A 24 V module needs a board-mounted holder for a 5.2 x 20 mm cartridge fuse, drawn out at the front with its cap. It carries 0.72 A at up to 32 V, in cabinet air at 50 °C.

Datum: the board's top, under the fuse's axis, at the holder's front face.

- The cap is 9 mm across and reaches 15 mm in. The seated fuse lies from 10 to 30 mm behind the face.
- The board is 1.6 mm thick, with 1.3 mm holes on the axis line, 20 and 30 mm back.
- A sill in front of the holder rises 0.9 mm above the board, and the cap must pass over it.
- The cover is 12.4 mm above the board, and a side wall stands 7 mm from the axis.

One per module, 1,000 a year.

The height is tight. The 9 mm cap must clear a 0.9 mm sill, so its axis has to be at least 5.4 mm up, and the cover is at 12.4 mm. A body 11.6 mm high puts the axis at 5.8 mm. The cap then passes 0.4 mm above the sill, and 0.8 mm stays free under the cover.

The bore is 9.1 mm for the first 15 mm to take the cap, then 5.3 mm to a depth of 30 mm for the fuse. That leaves walls of 1.25 mm above and below the cap. The body is 12.4 mm wide, 0.8 mm clear of the side wall, and 32 mm long, which closes the rear with 2 mm. A ring 0.6 mm proud surrounds the mouth.

Two 1 mm pins pass through the board and stand out 1.4 mm for soldering. The body is glass-filled PBT of V0 grade, stiff and flame-retardant next to a fuse. At 1,000 a year I keep to a catalogue moulding.

CAD program (FreeCAD, mm):

```python
"""Fuse holder. The origin is on the fuse's axis at the front face, 5.8 mm above the board's top; +Y runs to the rear."""

import FreeCAD as App
import Part
from FreeCAD import Vector

board_t = 1.6
lead_len = board_t + 1.4
holder_w = 12.4
holder_h = 11.6
holder_len = 32
holder_pins = (30, 20)
cap_d = 9
cap_in = 15
fuse_d, fuse_len, fuse_y = 5.2, 20, 10
DOWN = Vector(0, 0, -1)
BACK = Vector(0, 1, 0)

body = Part.makeBox(holder_w, holder_len, holder_h,
                    Vector(-holder_w / 2, 0, -holder_h / 2))
rim = Part.makeCylinder(5.7, 0.6, Vector(0, -0.6, 0), BACK)
holder = body.fuse(rim)

# The cap's bore also opens the rim
fuse_hole = Part.makeCylinder(fuse_d / 2 + 0.05, fuse_y + fuse_len, Vector(0, 0, 0), BACK)
cap_hole = Part.makeCylinder(cap_d / 2 + 0.05, cap_in + 1, Vector(0, -1, 0), BACK)
holder = holder.cut(fuse_hole.fuse(cap_hole))

pins = [Part.makeCylinder(0.5, lead_len, Vector(0, y, -holder_h / 2), DOWN)
        for y in holder_pins]
holder = holder.multiFuse(pins).removeSplitter()

result = holder
Part.show(result)
```
